This plate closes the gear opening in the right side of a drill's head, and carries the lever that selects the feed. Datum: the lever's axis, seen from the right.

- Opening in the head: 50 mm to the front, 62 to the rear, 34 up, 82 down.
- Lever shaft: 12 mm, turning in the plate. The gears inside must keep their place to the lever when the plate is refitted.
- Lever hub: 66 mm, turning against the outer face. An 8 mm ball in it, 23 mm to the rear, presses with 115 N. It must hold at 0, 16.8 and 35.4 degrees each way, against 0.4 N m.
- Hand opening for greasing, at least 60 x 25 mm, centred 62 below and 6 to the rear, with a screwed cover.
- Chart, 34 x 54 mm, riveted on 53 to the rear.
- Splashed with coolant; 300 a year.

The shaft needs a long bearing and the screw heads should lie below the surface, so this is a thick plate: 144 x 140 x 22 mm. I cast it in grey iron, which a 12 mm steel shaft can run in without a bush. Sand casting also forms the greasing opening, about 73 x 33 mm, with 2 degrees of draft.

The plate overlaps the head's opening by 10 to 16 mm. Four sunk M6 screws hold it, and two 6 mm dowels bring it back to the same place, so the lever's positions stay true to the gears.

The detents are drilled straight into the outer face: five holes of 4.5 mm, 3 mm deep, on the ball's 23 mm radius. An 8 mm ball sits shallow in them. With 115 N behind it, it holds about 1.8 N m before friction, over four times what is needed, yet the lever still moves by hand.

Four M4 threads take the cover, and four 2 mm holes the chart's rivets.

The part in build123d (millimetres):

```python
"""Selector plate. The origin is on the drill's spindle axis, at the underside of its head: x to the right, y to the rear, z up.
The lever's axis is at y = 112, z = 300, and the plate's outer face at x = 127."""

from collections import namedtuple
from math import asin, cos, degrees, radians, sin
from build123d import *

CUT = Mode.SUBTRACT
RIGHT = (1, 0, 0)
LEFT = (-1, 0, 0)
BACK = (0, 1, 0)
UP = (0, 0, 1)
HERE = Location()
Screws = namedtuple("Screws", "kind d length grip places")  # each place: under the head, z toward the head


def at(x, y, z, way=UP):
    """A place whose z axis points that way; its x axis is the machine's x, or y if it points sideways."""
    return Location(Plane((x, y, z), x_dir=BACK if way[0] else RIGHT, z_dir=way))


def polar(r, angle, centre=(0, 0)):
    return centre[0] + r * cos(radians(angle)), centre[1] + r * sin(radians(angle))


def oblong(u0, u1, v0, v1, corner=0):
    """The corners of a rectangle, cut off at 45 degrees if corner is given."""
    if not corner:
        return [(u0, v0), (u1, v0), (u1, v1), (u0, v1)]
    return [(u0 + corner, v0), (u1 - corner, v0), (u1, v0 + corner), (u1, v1 - corner), (u1 - corner, v1), (u0 + corner, v1), (u0, v1 - corner), (u0, v0 + corner)]


def circle_of(place, d, angles):
    return [place * Pos(*polar(d / 2, a)) for a in angles]


SHEET = 1.52
PITCH = {3: 0.5, 4: 0.7, 5: 0.8, 6: 1, 8: 1.25, 10: 1.5, 12: 1.75, 16: 2}
CLEARANCE = {3: 3.4, 4: 4.5, 5: 5.5, 6: 6.6, 8: 9, 10: 11, 12: 13.5, 16: 17.5}
CAP_HEAD = {3: (5.5, 2.5), 4: (7, 3), 5: (8.5, 4), 6: (10, 5), 8: (13, 6), 10: (16, 8), 12: (18, 10), 16: (24, 14)}  # ISO 4762: head, key
DRAFT = 1
STOCK = 3
HEAD_HALF = 105
FEED_SHIFT = 22
SELECTOR_X, SELECTOR_FRONT, SELECTOR_REAR, SELECTOR_LOW, SELECTOR_TOP = 127, 46, 190, 204, 344
FEED_LEVER, FEED_ARM = at(SELECTOR_X, 112, 300, RIGHT) * Rot(0, 0, -90), 38
FEED_THROW, FEED_NEUTRAL = (degrees(asin(shift / FEED_ARM)) for shift in (FEED_SHIFT, FEED_SHIFT / 2))
FEED_STOPS = (-FEED_THROW, -FEED_NEUTRAL, 0, FEED_NEUTRAL, FEED_THROW)  # three feeds, with a neutral between each two
SELECTOR_SCREWS = Screws("ISO4762", 6, 25, 15, [at(SELECTOR_X - 7, y, z, RIGHT) for y in (SELECTOR_FRONT + 9, SELECTOR_REAR - 9) for z in (SELECTOR_LOW + 9, SELECTOR_TOP - 9)])
SELECTOR_DOWELS = [at(SELECTOR_X - 1, y, 265, LEFT) for y in (SELECTOR_FRONT + 9, SELECTOR_REAR - 9)]
FEED_CHART = at(SELECTOR_X, 165, 299, RIGHT)
RIVET_D = 2
RIVET_LENGTH = 5
CHART_RIVETS = [FEED_CHART * Pos(x, y) for x, y in oblong(-13, 13, -23, 23)]
HATCH = at(SELECTOR_X, 118, 238, RIGHT)
HATCH_SCREWS = Screws("ISO7045", 4, 10, SHEET, [HATCH * Pos(x, y, SHEET) for x in (-43, 43) for y in (-18, 18)])
SHIFT_D = 12
DETENT_R = 23
SHALLOW_DETENT = 4.5


def listed(places):
    return [places] if isinstance(places, Location) else list(places)


def outline(points, r=0):
    """A polygon as a sketch; a third number rounds that corner, r all the others."""
    if sum(a[0] * b[1] - a[1] * b[0] for a, b in zip(points, [*points[1:], points[0]])) < 0:
        points = points[::-1]
    with BuildSketch() as sketch:
        Polygon(*[p[:2] for p in points], align=None)
        for p in points:
            if radius := p[2] if len(p) > 2 else r:
                fillet(sketch.vertices().sort_by_distance((*p[:2], 0))[0], radius)
    return sketch.sketch


def prism(section, z0, z1, places=HERE, mode=Mode.ADD, r=0):
    """Extrudes a sketch, or a list of corners, from z0 to z1 at each place."""
    section = outline(section, r) if isinstance(section, list) else section
    with BuildPart() as tool:
        extrude(Pos(0, 0, z0) * section, z1 - z0, dir=UP)
    add([p * s for p in listed(places) for s in tool.solids()], mode=mode)


def block(x0, x1, y0, y1, z0, z1, places=HERE, mode=Mode.ADD, r=0):
    prism(oblong(x0, x1, y0, y1), z0, z1, places, mode, r)


def drafted(section, z0, z1, places=HERE, mode=Mode.ADD, r=0, angle=DRAFT, edge=0):
    """Extrudes from z0 to z1, narrowing by a casting's draft; edge rounds the far rim."""
    section = outline(section, r) if isinstance(section, list) else section
    with BuildPart() as tool:
        extrude([Pos(0, 0, z0) * (face if face.normal_at().Z * (z1 - z0) > 0 else -face) for face in section.faces()], abs(z1 - z0), taper=angle)
        if edge:
            fillet(tool.edges().filter_by_position(Axis.Z, z1 - 0.01, z1 + 0.01), edge)
    add([p * s for p in listed(places) for s in tool.solids()], mode=mode)


def spun(points, places=HERE, mode=Mode.ADD):
    """Revolves a section of (radius, z) corners about the z axis of each place."""
    with BuildPart() as tool:
        revolve(Plane.XZ * outline(points), Axis.Z)
    add([p * tool.part for p in listed(places)], mode=mode)


def disc(d, z0, z1, places=HERE, mode=Mode.ADD):
    with Locations(*[p * Pos(0, 0, (z0 + z1) / 2) for p in listed(places)]):
        Cylinder(d / 2, abs(z1 - z0), mode=mode)


def bore(d, z0, z1, places=HERE):
    disc(d, z0, z1, places, CUT)


def drilled(d, depth, places=HERE, start=0):
    """A blind hole down the z axis of each place, which ends in the drill's point."""
    spun([(0, start), (d / 2, start), (d / 2, -depth), (0, -depth - 0.3 * d)], places, CUT)


def seen_from(origin, places):
    return [origin.inverse() * p for p in listed(places)]


def tapped(d, depth, places=HERE, start=0):
    """A blind thread at its major diameter, with the core hole three pitches deeper."""
    core, floor = (d - PITCH[d]) / 2, depth + 3 * PITCH[d]
    spun([(0, start), (d / 2, start), (d / 2, -depth), (core, -depth), (core, -floor), (0, -floor - 0.6 * core)], places, CUT)


def tap_for(screws, origin=HERE):
    tapped(screws.d, screws.length + 2 * PITCH[screws.d], seen_from(origin, screws.places), -screws.grip)


def holes_for(screws, origin=HERE, sunk=0):
    """Clearance holes, countersunk for such screws, or counterbored if sunk is given."""
    places, d = seen_from(origin, screws.places), screws.d
    bore(CLEARANCE[d], -screws.grip, 0, places)
    if screws.kind == "ISO10642":
        spun([(0, 0), (1.12 * d, 0), (0, -1.12 * d)], places, CUT)
    if sunk:
        bore(CAP_HEAD[d][0] + 1, 0, sunk, places)


ACROSS = at(0, 0, 0, RIGHT)  # sections drawn in y and z, extruded along x


def selector_pattern():
    with BuildPart() as part:
        drafted(oblong(SELECTOR_FRONT, SELECTOR_REAR, SELECTOR_LOW, SELECTOR_TOP), HEAD_HALF - STOCK, SELECTOR_X + STOCK, ACROSS, r=3)
        drafted(oblong(-37, 37, -17, 17), STOCK, HEAD_HALF - SELECTOR_X - STOCK, HATCH, CUT, r=8, angle=2 * DRAFT)
    return part.part


def detents(lever, angles):
    return circle_of(lever, 2 * DETENT_R, [90 + a for a in angles])


with BuildPart() as part:
    add(selector_pattern())
    block(HEAD_HALF, SELECTOR_X, SELECTOR_FRONT, SELECTOR_REAR, SELECTOR_LOW, SELECTOR_TOP, mode=Mode.INTERSECT)
    bore(SHIFT_D, -30, 0, FEED_LEVER)
    drilled(SHALLOW_DETENT, 3, detents(FEED_LEVER, FEED_STOPS))
    drilled(RIVET_D, RIVET_LENGTH + 1, CHART_RIVETS)
    bore(6, -1, 30, SELECTOR_DOWELS)
    holes_for(SELECTOR_SCREWS, sunk=7)
    tap_for(HATCH_SCREWS)

result = part.part
```
